Both ends of a robot's mop roller need a plug that turns on a fixed stub, 12 mm thick inward of the plug's collar and 14 mm outward; that makes 800 a year. Inward of the plug's collar it enters the roller's core, a tube of 50 mm outside and 46 mm inside with an end slot 5.5 mm wide, and turns it with up to 5 N m. The stub carries two ball bearings of 12 x 28 x 8 mm, lying from 1 to 17 mm inward. Outward, a fixed plate stands 15 mm from the collar. Before it must fit a shaft seal of 14 x 20 x 5 mm and, on one end, a toothed pulley of 24 mm bore, bonded on and with an M4 set screw at its belt's middle, 8.5 mm out. The core is wet inside, and it must tilt a little as it is pulled off.

Bearings, seal and pulley must run true to each other, so I turn the plug from aluminium bar and cut all bores and the pulley's seat in one chucking.

The bearing seat is 27.98 mm, which grips the turning outer rings by 0.02 mm. Outward, a sleeve of 24 mm carries the pulley and its 20 mm bore takes the seal. It ends 1 mm before the fixed plate. A sharp mouth would shave the seal as it is pressed in, so the bore has a lead-in 1 mm long at 20 degrees, which opens it to 20.7 mm. The seal is pressed in 1 mm deep, past the lead-in, so that the bore grips its whole width. Both plugs are the same, so the end without a belt just has a bare sleeve. The pulley's bond carries the 5 N m at about 0.5 N/mm². Its set screw may only be tightened lightly, as it presses on a 2 mm wall partly over the seal.

The core rides on a land of 45.8 mm diameter that is only 4 mm long. Behind it the spigot tapers to 36 mm. A long cylinder would jam as soon as the core tilts.

The torque passes through a 5 mm pin in a blind hole 5.5 mm inside the collar. The hole stops 2.7 mm above the bearing seat, so no water gets in there. The pin ends 0.3 mm under the core's surface and can't cut the sponge. The part is anodised with its seats masked.

The model, in CadQuery:

```python
"""Roller plug. z = 0 is its collar."""

import math
import cadquery as cq

bearing_grip = 0.02
mop_half = 209
roller_length = 386
core_d = 50
core_wall = 2
roller_bearing = (12, 28, 8)
plug_depth = 20
plug_sleeve = 24
plug_bore = 20
plug_lead = (1, 20)  # length and angle of the seal's lead-in
plug_x = roller_length / 2 + 1
plug_nose = 36
dog_d = 5
dog_z = -5.5
dog_length = 8
dog_floor = core_d / 2 - 0.3 - dog_length

plug_tip = mop_half - 1 - plug_x


def plug_spigot():
    """The core rides on a short land, on which it can tilt."""
    fit = core_d / 2 - core_wall - 0.1
    return [
        (plug_nose / 2 - 1, -plug_depth),
        (plug_nose / 2, 1 - plug_depth),
        (plug_nose / 2, -14),
        (fit - 0.6, -9.5),
        (fit, -4),
        (fit, 0),
    ]


seat = (roller_bearing[1] - bearing_grip) / 2
mouth = plug_bore / 2 + plug_lead[0] * math.tan(math.radians(plug_lead[1]))

plug = (
    cq.Workplane("XZ")
    .polyline([
        (seat + 0.5, -plug_depth),
        *plug_spigot(),
        (core_d / 2, 0),
        (core_d / 2, 1.5),
        (plug_sleeve / 2, 1.5),
        (plug_sleeve / 2, plug_tip - 0.5),
        (plug_sleeve / 2 - 0.5, plug_tip),
        (mouth, plug_tip),
        (plug_bore / 2, plug_tip - plug_lead[0]),
        (plug_bore / 2, -1),
        (seat, -1),
        (seat, 0.5 - plug_depth),
    ])
    .close()
    .revolve(360, (0, 0), (0, 1))
)

dog_hole = (
    cq.Workplane("XZ", origin=(0, dog_floor, dog_z))
    .circle(dog_d / 2)
    .extrude(-(core_d - dog_floor))
)

result = plug.cut(dog_hole)
```
